Technicians must read a 40 x 18 mm serial label at the front of a rack server whose face is full of drives. Design the piece that carries the label: it hides under the drive cage and is drawn out by a finger, stays in by itself and can't be pulled right out.

Datum is the centre of a fixed post on the steel floor, 4.2 mm across and 2.0 mm high, with a 5.6 mm screw head on top. The front strip's face is 20 mm ahead of the post. The strip is 3 mm thick, with an opening 48.6 mm wide and 1.9 mm high, centred on the post and starting at the floor. The cage is 5.9 mm above the floor. Bosses 25 mm behind the post leave 25.7 mm free on one side and 31.7 mm on the other. Indoor use, a few pulls a month, 3,000 a year.

The opening is 1.9 mm high, so this is a flat plate, 1.6 mm thick and 48 mm wide. I mould it in PC-ABS because guide, stops and detent then come in one piece.

A slot 4.6 mm wide runs over the post, and the 5.6 mm screw head keeps the plate down. The slot is 44.2 mm long, so the 4.2 mm post stops the plate at both ends of a 40 mm stroke. Ahead of the slot, 21.9 mm of unbroken plate takes the 18 mm label, and the stroke brings all of it clear of the strip. A ridge 1.4 mm high at the front edge gives the finger a hold.

Beside the slot I cut free a finger 1.6 mm wide. Its round nose clicks behind the post and has to move 0.5 mm to pass. Over 10.8 mm from nose to root that is a strain of 3 x 1.6 x 0.5 / (2 x 10.8²) = 1 %, which PC-ABS stands repeatedly.

CAD program (FreeCAD, mm):

```python
"""Pull tab, pushed in. The origin is on the floor at the strip's face, 20 mm ahead of the post's centre; y points to the rear."""

import FreeCAD as App
import Part
from FreeCAD import Vector

TAB_W = 48
TAB_POST = 20
TAB_STROKE = 40

plate = Part.makeBox(TAB_W, 76, 1.6, Vector(-TAB_W / 2, -6, 0))
corners = [
    e
    for e in plate.Edges
    if abs(e.Vertexes[0].Z - e.Vertexes[1].Z) > 1
]
plate = plate.makeFillet(2, corners)

slot_r = 4.6 / 2
slot_mid = TAB_POST + TAB_STROKE / 2
slot_half = (TAB_STROKE + 4.2) / 2 - slot_r
y1 = slot_mid - slot_half
y2 = slot_mid + slot_half
slot_wire = Part.Wire([
    Part.LineSegment(Vector(slot_r, y1, 0), Vector(slot_r, y2, 0)).toShape(),
    Part.Arc(
        Vector(slot_r, y2, 0), Vector(0, y2 + slot_r, 0), Vector(-slot_r, y2, 0)
    ).toShape(),
    Part.LineSegment(Vector(-slot_r, y2, 0), Vector(-slot_r, y1, 0)).toShape(),
    Part.Arc(
        Vector(-slot_r, y1, 0), Vector(0, y1 - slot_r, 0), Vector(slot_r, y1, 0)
    ).toShape(),
])
slot = Part.Face(slot_wire).extrude(Vector(0, 0, 1.6))

# a sprung finger, whose nose clicks behind the post
finger_side = Part.makeBox(1.2, 13, 1.6, Vector(3.9, TAB_POST, 0))
finger_end = Part.makeBox(5.1, 1.2, 1.6, Vector(0, TAB_POST - 0.2, 0))
nose = Part.makeCylinder(0.9, 1.6, Vector(2.5, TAB_POST + 2.2, 0))

# finger ridge
ridge = Part.makeBox(TAB_W - 6, 2, 1.4, Vector(-(TAB_W - 6) / 2, -6, 1.6))

result = plate.cut(slot).cut(finger_side).cut(finger_end).fuse(nose).fuse(ridge)
result = result.removeSplitter()
Part.show(result)
```
